Seal between a motor frame and the cast box that carries its power plug. Datum: the plug's axis; forward is toward the shaft end.
- Frame: a flat face, painted except where the box's pads rest.
- Box foot: 47 wide, from 25.5 behind the axis to 34.5 in front at the corners and 37 at the middle of a curved nose; walls 2.2 thick. The screws run in columns 6.6 wide, tied to the walls.
- Four M3 screws on a 34.9 square, with sealing washers under their heads, run through the box into the frame. Round each, a bare metal pad 5.2 across and 1.5 high rests on the frame and carries the earth.
- Leads come up through a 25 x 12 opening, long side across, centred 13 behind the axis. A rubber grommet lines it; the grommet's rim, 27.6 x 14.6 with round ends and 1 high, lies on the frame.
- IP65, coolant splash, frame up to 106 °C.
- 12,000 needed a year.

The pads fix the gap at 1.5, so a flat 2 mm sheet is squeezed by a quarter wherever the foot's walls and columns cover it. Nitrile resists coolant and oil and is cheap to die-cut. At 106 °C it is at the edge of its range, and its ageing has to be tested.

The outside follows the box foot, so nothing sticks out and the die-cut edge lines up with the casting. The band is 3.2 wide, 1 more than the wall above it, which allows for some misplacing.

The band itself carries the seal past the outside of each screw hole; there it widens into lobes, which let the pads hold the gasket in place. Inward of a hole the column squeezes only 0.5 of rubber, too little to count on; the sealing washers under the heads must keep coolant from coming down the screws. The holes are 5.6 across, which keeps the rubber off the 5.2 pads and the earth path on bare metal. The rear lobes have rounded corners and are trimmed for the grommet, whose rim reaches 1.3 beyond the lead opening. With inner edges 12.65 from the axis, like the front lobes', they would stop only 0.9 short of the opening and ride up on the rim by 0.4. Their inner edges, across and along, therefore lie 13.25 from the axis; with a corner radius of 4.32, that clears the rim by 0.36 and leaves at least 1.35 of rubber beside the holes.

The model, in build123d:

```python
"""Box gasket."""

from build123d import *

GASKET_T = 2
GASKET_W = 3.2
GASKET_HOLE = 5.6
LOBE_TRIM = 0.6  # off the rear lobes' inner edges, to clear the grommet's rim
BOX_H = 27.6
BOX_R = 2.5
NOSE_FACET = 2
BOX_ROWS = ((0, 47, 25.5, -34.5, -37), (BOX_H / 2, 46, 24.8, -33.2, -35.7), (BOX_H, 45, 24, -30, -32.5))
POWER = dict(flange=44.5, holes=34.9, hole=3.7, t=3.2, d=38.1, bore=33.6, top=23.9, back_d=33, back=6, pin=3.6, cup=5.2, setback=3.5, screw=40)


def square(side):
    return [(a * side / 2, b * side / 2) for a, b in ((1, 1), (-1, 1), (-1, -1), (1, -1))]


def discs(places, diameter, z):
    with BuildSketch(Plane.XY.offset(z)) as sketch:
        with Locations(*places):
            Circle(diameter / 2)
    return sketch.sketch


def box_section(row, wall=0):
    z, width, back, front, nose = row
    half, back, front, nose = width / 2 - wall, back - wall, front + wall, nose + wall
    with BuildSketch(Plane.XY.offset(z)) as sketch:
        with BuildLine():
            Polyline((front, -half), (back, -half), (back, half), (front, half))
            ThreePointArc((front, half), (nose, 0), (front, -half))
        make_face()
        if not wall:
            chamfer(sketch.vertices().group_by(Axis.X)[0], NOSE_FACET)
            fillet([v for v in sketch.vertices() if v.X < 0], 1)
            fillet([v for v in sketch.vertices() if v.X > 0], BOX_R)
    return sketch.sketch


def box_room(row, wall, column):
    """The gasket's opening: the foot's outline set in by the band's width (wall), less a lobe at each screw (column wide)."""
    span = POWER["holes"] / 2
    with BuildSketch(Plane.XY.offset(row[0])) as sketch:
        add(box_section((0, *row[1:]), wall))
        for way in (-1, 1):
            with Locations((-span, way * (span + column))):
                Rectangle(column, 3 * column, mode=Mode.SUBTRACT)
            with Locations((span + column + LOBE_TRIM, way * (span + column + LOBE_TRIM))):
                Rectangle(3 * column, 3 * column, mode=Mode.SUBTRACT)
        tips = [v for v in sketch.vertices() if abs(v.Y) < span and v.X < span]
        roots = [v.center() for v in sketch.vertices() if v not in tips]
        fillet(tips, 0.45 * column)
        fillet([v for v in sketch.vertices() if v.center() in roots], 1.2)
    return sketch.sketch


with BuildPart() as gasket:
    extrude(box_section(BOX_ROWS[0]), GASKET_T)
    extrude(box_room(BOX_ROWS[0], GASKET_W, 3 * GASKET_W), GASKET_T, mode=Mode.SUBTRACT)
    extrude(discs(square(POWER["holes"]), GASKET_HOLE, 0), GASKET_T, mode=Mode.SUBTRACT)

result = gasket.part
```
